Each pump has four check valves, and each needs one closing member: 32,000 a year. Datum: the flat seat, with the axis horizontal.

The seat's hole is 10 or 11.8 mm. The pocket round it is 19 mm wide, narrowing to 18.7 mm, and 16.5 mm deep. In it stands a plastic cage whose legs leave 15.1 mm clear. The cage's hub has a bore that narrows from 4.4 mm at its far end, 11 mm from the seat, to 4.27 mm at its near end, 5 mm from the seat. The near end also stops the member after 2.5 mm of lift.

A spring of 8 mm outside diameter pushes on the member's back with 0.5 N. Member, spring and cage must stay together as one unit before they are fitted.

Liquids are inks, mild solvents and water at up to 80 °C, with solids to 1.5 mm. Back pressure reaches 7 bar.

Acetal withstands the liquids and is springy enough for a snap fit; the poppet is one moulding.

The disc is 14.6 mm across and 2.5 mm thick, which leaves the 2.5 mm of lift. Round its edge about 2 mm stays open in the pocket, so 1.5 mm solids pass. It seats on a lip from 6.5 to 7.1 mm radius, 0.5 mm high: a narrow ring closes better under a light spring than a whole face. At 7 bar the lip carries 111 N, or about 4 MPa.

A 4 mm stem slides in the cage's bore and keeps the disc square to its seat. It ends in two barbs, 5.1 mm across, which snap through the bore. The barbs are 3 mm wide and meet the bore at their corners, so the halves must close by 1.08 mm there, and as they bend, by about 1.6 mm at the tip. The slit is therefore 1.8 mm wide at the tip, which leaves about 0.2 mm to spare; with 1.4 mm the tips would meet about 0.2 mm before the barbs could pass. The barbs start 11.5 mm from the seat, 0.5 mm past the cage, so they never hold the poppet open. Fully lifted, the stem ends 0.2 mm short of the pocket's end.

CAD program (CadQuery, mm):

```python
"""Poppet. The seat is z = 0; the axis, horizontal in the pump, stands upright here along Z."""

from math import radians, tan
import cadquery as cq

DRAFT = 0.6
SLOPE = tan(radians(DRAFT))
POPPET_D = 14.6
POPPET_T = 2.5
LIP_R = (6.5, 7.1)
LIP_H = 0.5
STEM_D, STEM_L, STEM_SLIT, SLIT_ROOT, BARB_D, BARB_W, BARB_Z = 4, 13.8, 1.8, 4, 5.1, 3, 11.5


def turned(*corners):
    """Revolves corners (radius, z) about Z."""
    return cq.Workplane("XZ").polyline(corners).close().revolve(360, (0, 0, 0), (0, 1, 0))


(r0, r1), r = LIP_R, STEM_D / 2
barb = turned(
    (0, BARB_Z), (BARB_D / 2, BARB_Z), (BARB_D / 2, BARB_Z + 0.4), (r - 0.4, STEM_L), (0, STEM_L)
).intersect(
    cq.Workplane("XY", origin=(0, 0, BARB_Z))
    .rect(BARB_D + 1, BARB_W)
    .extrude(STEM_L - BARB_Z, taper=DRAFT)
)

# The slit narrows from the tip of the stem down to its root
slit = (
    cq.Workplane(cq.Plane(origin=(0, 0, STEM_L), xDir=(1, 0, 0), normal=(0, 0, -1)))
    .rect(STEM_SLIT, BARB_D)
    .extrude(STEM_L - SLIT_ROOT, taper=DRAFT)
)

poppet = (
    turned(
        (0, LIP_H),
        (r0 - LIP_H, LIP_H),
        (r0, 0),
        (r1, 0),
        (POPPET_D / 2 - 0.05, LIP_H),
        (POPPET_D / 2, POPPET_T),
        (r, POPPET_T),
        (r - (BARB_Z - POPPET_T) * SLOPE, BARB_Z),
        (0, BARB_Z),
    )
    .union(barb)
    .cut(slit)
)

result = poppet
```
